Each thruster of a small underwater vehicle is a round tube clamped to a beam. This part is the clamp's lower half. Origin: the tube's axis, with the beam's face 28 mm below it.

- Tube: 44.45 mm across.
- Beam: two M4 threads, 10 deep, 8 mm either side of the axis, and two 3 mm dowels standing 4 mm proud, 5 mm fore and aft of centre along the tube. The dowels set the thruster's angle.
- Upper half: starts 0.5 mm above the axis. Its M4 × 30 screws stand 28.5 mm either side, with heads seated 16 mm above the axis, and take lock nuts 7 mm across flats.
- Load: 62 N along the tube either way, and 1.2 N m about it.
- One spanner only: the nuts must not turn.
- Sea water. Make 160 a year.

Holding the tube by friction takes little. Thrust and torque combine to about 82 N at the tube's surface. With friction of 0.15 on both halves, that needs 82 / 0.3 = 273 N of clamping, or 137 N per screw.

I mill the saddle from 6061, 25.4 mm long, and anodise it. It stops 0.5 mm below the axis, so a 1 mm gap remains and the screws clamp the tube rather than the halves.

The beam screws go in from the bore before the tube. Their seats are sunk to 3.5 mm above the beam, which puts the button heads just below the tube.

Slots 7.2 mm wide, open at the sides under 6.5 mm ears, hold the lock nuts by their flats. The dowel holes are 3.1 mm, for fitting by hand; over their 10 mm spacing the angle can stray about half a degree.

The part in FreeCAD (millimetres):

```python
"""Saddle."""

import FreeCAD as App
import Part
from FreeCAD import Vector

CLEAR = {2.5: 2.9, 3: 3.4, 4: 4.5, 5: 5.5, 6: 6.6, 8: 9}
BODY_D, SADDLE_H = 44.45, 28
SADDLE_W, SADDLE_L, SADDLE_GAP, SADDLE_SCREW, SADDLE_SEAT, SADDLE_SEAT_D = 66, 25.4, 0.5, 8, 24.5, 8.2
CLAMP_SCREW = 28.5
SADDLE_EAR = 7
NUT_SLOT_W = 7.2
NUT_SLOT_END = 2
SADDLE_DOWEL = 5
SADDLE_DOWEL_D = 3
SADDLE_DOWEL_PLAY = 0.1

UP = Vector(0, 1, 0)
SIDES = (-1, 1)  # either way from the centre


def hole(x, z, diameter):
    """A drill along y, right through the saddle."""
    return Part.makeCylinder(diameter / 2, SADDLE_H + 2, Vector(x, -SADDLE_H - 1, z), UP)


def nut_slots():
    """Each slot runs in from the saddle's side, under its ear."""
    slots = []
    r = NUT_SLOT_W / 2
    for s in SIDES:
        inner = s * (CLAMP_SCREW - NUT_SLOT_END)
        outer = s * (SADDLE_W / 2 + 2)
        a = Vector(outer, -SADDLE_EAR, -r)
        b = Vector(inner, -SADDLE_EAR, -r)
        tip = Vector(inner - s * r, -SADDLE_EAR, 0)
        c = Vector(inner, -SADDLE_EAR, r)
        d = Vector(outer, -SADDLE_EAR, r)
        wire = Part.Wire([
            Part.LineSegment(a, b).toShape(),
            Part.Arc(b, tip, c).toShape(),
            Part.LineSegment(c, d).toShape(),
            Part.LineSegment(d, a).toShape(),
        ])
        slots.append(Part.Face(wire).extrude(Vector(0, -SADDLE_H, 0)))
    return slots


corners = [(-SADDLE_W / 2, -SADDLE_GAP), (-SADDLE_W / 2, -18), (-20, -SADDLE_H), (20, -SADDLE_H), (SADDLE_W / 2, -18), (SADDLE_W / 2, -SADDLE_GAP)]
points = [Vector(x, y, -SADDLE_L / 2) for x, y in corners]
saddle = Part.Face(Part.makePolygon(points + points[:1])).extrude(Vector(0, 0, SADDLE_L))

# the four lower corners, along z
edges = [e for e in saddle.Edges if abs(e.CenterOfMass.z) < 0.01 and e.CenterOfMass.y < -17]
saddle = saddle.makeFillet(4, edges)

cuts = [Part.makeCylinder(BODY_D / 2, SADDLE_L + 2, Vector(0, 0, -SADDLE_L / 2 - 1))]
for s in SIDES:
    cuts.append(Part.makeCylinder(SADDLE_SEAT_D / 2, 10, Vector(s * SADDLE_SCREW, -SADDLE_SEAT, 0), UP))
    cuts.append(hole(s * SADDLE_SCREW, 0, CLEAR[4]))
    cuts.append(hole(s * CLAMP_SCREW, 0, CLEAR[4]))
cuts += nut_slots()
for s in SIDES:
    cuts.append(hole(0, s * SADDLE_DOWEL, SADDLE_DOWEL_D + SADDLE_DOWEL_PLAY))

for tool in cuts:
    saddle = saddle.cut(tool)

result = saddle.removeSplitter()
Part.show(result)
```
